The camera under a toy quadcopter's nose is tilted by finger from level to straight down and must stay where it is put; this piece is the front of its housing and carries it. Measured from the middle of the tilt axis, it holds a camera module with an 8 × 8 mm body from 1.5 to 4.5 mm ahead, a 7 mm barrel to 5.6 and a 6 mm lens with its rim at 6.5 and its dome reaching 7.0, and it turns in two 3.65 mm bores that run from 7.9 to 11.0 mm out on each side, where stock O-rings of 2 mm bore and 1 mm cord are to give the friction. There is 10.3 mm of room above the axis, a stop 5.65 mm above it meets the housing when level, and two ribs 5.57 mm behind it do so when looking down; a rear cover closes it, and 200,000 are needed a year.

The stops set the height: 11.4 mm, half of it above the axis. The bores' inner faces leave room for 15 mm of width with 0.4 mm free on each side. It is 7.3 mm deep, so its front edge stands 0.3 mm ahead of the lens.

It is moulded in ABS with 1.2 mm walls. Both trunnions belong to this half as full rounds, so they don't depend on the joint with the rear cover. They are 3.4 mm thick and end 10.8 mm out. A groove 9.1 mm out goes down to 2.0 mm for the O-ring. In the 3.65 mm bore the ring has 0.825 mm for its 1 mm cord, a squeeze of 17%, which holds the angle.

The face has a 6.1 mm hole with a flare, so the edge doesn't cut into the view. A raised ring and a bezel standing 0.5 mm proud keep the lens off a table. Two ribs inside centre the module's body with 0.05 mm on each side.

CAD program (CadQuery, mm):

```python
"""Camera front."""

import cadquery as cq

DRAFT = 1.0
CAMERA_FACE = (15, 11.4)
CAMERA_DEPTH = 7.3
CAMERA_CORNER = 2.0
CAMERA_WALL, BEZEL, BEZEL_DEPTH, LENS, LENS_RING = 1.2, 1.0, 0.5, 6.0, 8.6
TRUNNION = 3.4
TRUNNION_END = 10.8
RING_BORE = 2
RING_X = 9.1
SENSOR = 8

FORWARD = "XZ"  # sketch (x, z); its depth runs toward the nose
SIDEWAYS = "YZ"  # sketch (y, z); its depth runs along +x
FACE_DEPTH = CAMERA_DEPTH - BEZEL_DEPTH


def camera_outline(inset, radius):
    """The camera's face with each side moved inward and its corners rounded."""
    width, height = CAMERA_FACE
    return cq.Sketch().rect(width - 2 * inset, height - 2 * inset).vertices().fillet(radius)


def camera_room():
    return (
        cq.Workplane(FORWARD)
        .placeSketch(camera_outline(CAMERA_WALL, CAMERA_CORNER - CAMERA_WALL))
        .extrude(FACE_DEPTH - CAMERA_WALL, taper=DRAFT)
    )


def make_camera_front():
    front = (
        cq.Workplane(FORWARD)
        .placeSketch(camera_outline(0, CAMERA_CORNER))
        .extrude(CAMERA_DEPTH, taper=DRAFT)
    )
    bezel = (
        cq.Workplane(FORWARD)
        .workplane(offset=FACE_DEPTH)
        .placeSketch(camera_outline(BEZEL + 0.1, CAMERA_CORNER - BEZEL))
        .extrude(BEZEL_DEPTH)
    )
    front = front.cut(camera_room()).cut(bezel)

    lens_ring = (
        cq.Workplane(FORWARD)
        .workplane(offset=FACE_DEPTH)
        .circle(LENS_RING / 2)
        .extrude(BEZEL_DEPTH - 0.15, taper=40)
    )
    lens_bore = cq.Workplane(FORWARD).circle((LENS + 0.1) / 2).extrude(CAMERA_DEPTH)
    lens_flare = (
        cq.Workplane("ZX", origin=(0, -CAMERA_DEPTH, 0))
        .circle((LENS + 1.2) / 2)
        .extrude(BEZEL_DEPTH + 0.2, taper=40)
    )
    front = front.union(lens_ring).cut(lens_bore).cut(lens_flare)

    # ribs beside the sensor, and trunnions with grooves for the friction rings
    rib_start, rib_end = SENSOR / 2 + 0.05, CAMERA_FACE[0] / 2 - 0.5
    rib = (
        cq.Workplane(FORWARD)
        .workplane(offset=3.2)
        .center((rib_start + rib_end) / 2, 0)
        .rect(rib_end - rib_start, 1)
        .extrude(FACE_DEPTH - 0.5 - 3.2)
    )
    trunnion_start = CAMERA_FACE[0] / 2 - CAMERA_WALL
    groove = (
        cq.Workplane(SIDEWAYS)
        .workplane(offset=RING_X - 0.7)
        .circle((TRUNNION + 1) / 2)
        .circle(RING_BORE / 2)
        .extrude(1.4)
    )
    trunnion = (
        cq.Workplane(SIDEWAYS)
        .workplane(offset=trunnion_start)
        .circle(TRUNNION / 2)
        .extrude(TRUNNION_END - trunnion_start)
        .cut(groove)
    )
    for shape in (rib, trunnion):
        front = front.union(shape).union(shape.mirror("YZ"))
    return front


result = make_camera_front()
```
